This part joins the docking arm's shoulder to the module. Take as datum the point on the module's face under the shoulder axis, with x toward the rear.

- Module: M10 bolts at x = -8, y = ±25 and ±70, and at x = 125, y = ±40 and ±110; 10 mm dowels at y = 0 in both rows.
- Shoulder: its flat underside lies at z = 40. It has M8 threads at (-8, ±47) and (70, ±62), and 8 mm dowels at (-30, -22) and (125, -22).
- Front rail: 280 long, leaning 28° forward, its lower rear edge at x = -66.5, z = 14; seven M6 screws at 40 pitch, 15 up from that edge.
- Switch bracket on top: M5 screws at (-20, -117) and (18, -125).
- A switch lead comes in from the side beneath, and up through an M8 gland at (25, 4).

The worst load is 1,400 N m about the shoulder axis, in vacuum. We need one a year.

The frame has to spread 1,400 N m into two bolt rows 133 mm apart, which is 10.5 kN a row or 2.6 kN a bolt. It is milled from 6061-T6 plate, since one piece a year pays for no casting.

It stands on two feet, with a 28 mm arch between them. The arch lets the switch lead and its gland pass below, and saves metal. Both feet are faced in one cut, so they sit flat on the module. They are 40 mm high, which gives the M10 threads 24 mm of depth.

Above the arch 12 mm of plate remains. The rear pair of shoulder screws can pull it with 1,400 / 0.078 = 18 kN. As a simple beam between the bolt rows it then sees about 92 MPa, against a yield of some 275.

The front M8 screws lie inside the front foot, so they get 14 mm counterbores 28 deep, and all four clamp the same 12 mm. The front end is cut at 28° as the rail's seat.

The model, in CadQuery:

```python
"""Base frame. The brief's datum, under the shoulder's axis, lies at x = 735 here."""

from math import cos, radians, sin
import cadquery as cq

PITCH = {3: 0.5, 4: 0.7, 5: 0.8, 6: 1, 8: 1.25, 10: 1.5, 12: 1.75}  # ISO 261 coarse
CLEAR = {3: 3.4, 4: 4.5, 5: 5.5, 6: 6.6, 8: 9}  # ISO 273 medium
COUNTERBORE = {3: 6.5, 4: 7.5, 5: 9.5, 6: 11, 8: 14}
DOWEL_PLAY = 0.03
GLAND = 8  # M8 cable gland
SHOULDER_X = 735
WEB = (13, 31)
BASE_TOP, BASE_HALF, BASE_REAR, BASE_ARCH, BEAM_ANGLE, BEAM_SIZE, BEAM_X = 40, 140, 872, 28, 28, (30, 53), 642
FRONT_FOOT_X, FRONT_FOOT, REAR_FOOT_X = 727, (30, 170), 860  # the feet that are bolted to the module


def polar(r, angle):
    return r * cos(radians(angle)), r * sin(radians(angle))


def both(points):
    """The points and their mirror images across the x axis."""
    return [(x, side * y) for x, y in points for side in (1, -1)]


def level(z, x=0):
    """A workplane at height z that looks up, with its origin at x."""
    return cq.Workplane("XY", origin=(x, 0, z))


def under(z, x=0):
    """A workplane at height z that looks down, with its origin at x; its y axis is reversed."""
    return cq.Workplane(cq.Plane(origin=(x, 0, z), xDir=(1, 0, 0), normal=(0, 0, -1)))


def crossing(p, first, q, second):
    """Where the line through p at the first angle meets the line through q at the second."""
    (ax, ay), (bx, by) = polar(1, first), polar(1, second)
    k = ((q[0] - p[0]) * by - (q[1] - p[1]) * bx) / (ax * by - ay * bx)
    return p[0] + k * ax, p[1] + k * ay


BASE_SCREWS, BASE_DOWELS = both([(FRONT_FOOT_X - SHOULDER_X, 47), (70, 62)]), [(x, -sum(WEB) / 2) for x in (-30, 125)]  # from the shoulder's axis
MOUNT_HOLES, MOUNT_DOWELS = both([(FRONT_FOOT_X, 25), (FRONT_FOOT_X, 70), (REAR_FOOT_X, 40), (REAR_FOOT_X, 110)]), [(FRONT_FOOT_X, 0), (REAR_FOOT_X, 0)]
BEAM_SCREWS = [(40 * k, 15) for k in range(-3, 4)]
LEAD_HOLE = (25, 4)
BRACKET_SCREWS = [(715, -117), (753, -125)]


def tapped(body, place, points, size, depth):
    """Blind tapped holes: the thread, and the tap drill beyond it."""
    return (
        body.copyWorkplane(place)
        .pushPoints(points).hole(size, depth)
        .pushPoints(points).hole(size - PITCH[size], depth + 2 * PITCH[size])
    )


toe = (BEAM_X + polar(BEAM_SIZE[0], BEAM_ANGLE)[0], polar(BEAM_SIZE[0], BEAM_ANGLE)[1])
base_profile = [
    toe,
    crossing(toe, BEAM_ANGLE, (0, BASE_ARCH), 0),
    (BASE_REAR - 52, BASE_ARCH),
    (BASE_REAR - 52 + BASE_ARCH, 0),
    (BASE_REAR, 0),
    (BASE_REAR, BASE_TOP),
    crossing(toe, 90 + BEAM_ANGLE, (0, BASE_TOP), 0),
]
# the face that the beam is screwed to
beam_seat = cq.Workplane(cq.Plane(
    origin=(toe[0], 0, toe[1]),
    xDir=(0, -1, 0),
    normal=(-cos(radians(BEAM_ANGLE)), 0, -sin(radians(BEAM_ANGLE))),
))

front_foot = level(0, FRONT_FOOT_X).rect(*FRONT_FOOT).extrude(BASE_ARCH).edges("|Z").fillet(6)
base = cq.Workplane("XZ").polyline(base_profile).close().extrude(BASE_HALF, both=True).union(front_foot)

base = tapped(base, beam_seat, BEAM_SCREWS, 6, 13)
base = base.copyWorkplane(level(BASE_TOP)).pushPoints(BRACKET_SCREWS).hole(CLEAR[5])
base = (
    base.copyWorkplane(level(BASE_TOP, SHOULDER_X))
    .pushPoints([LEAD_HOLE]).hole(GLAND)
    .pushPoints(BASE_DOWELS).hole(8 + DOWEL_PLAY, 7)
)
base = (
    base.copyWorkplane(under(0, SHOULDER_X))
    .pushPoints(BASE_SCREWS).cboreHole(CLEAR[8], COUNTERBORE[8], BASE_ARCH)
)
# eight M10 bolts and two dowels, from the module into the two feet
base = tapped(base, under(0), MOUNT_HOLES, 10, 24)
base = base.copyWorkplane(under(0)).pushPoints(MOUNT_DOWELS).hole(10 + DOWEL_PLAY, 15)

result = base
```
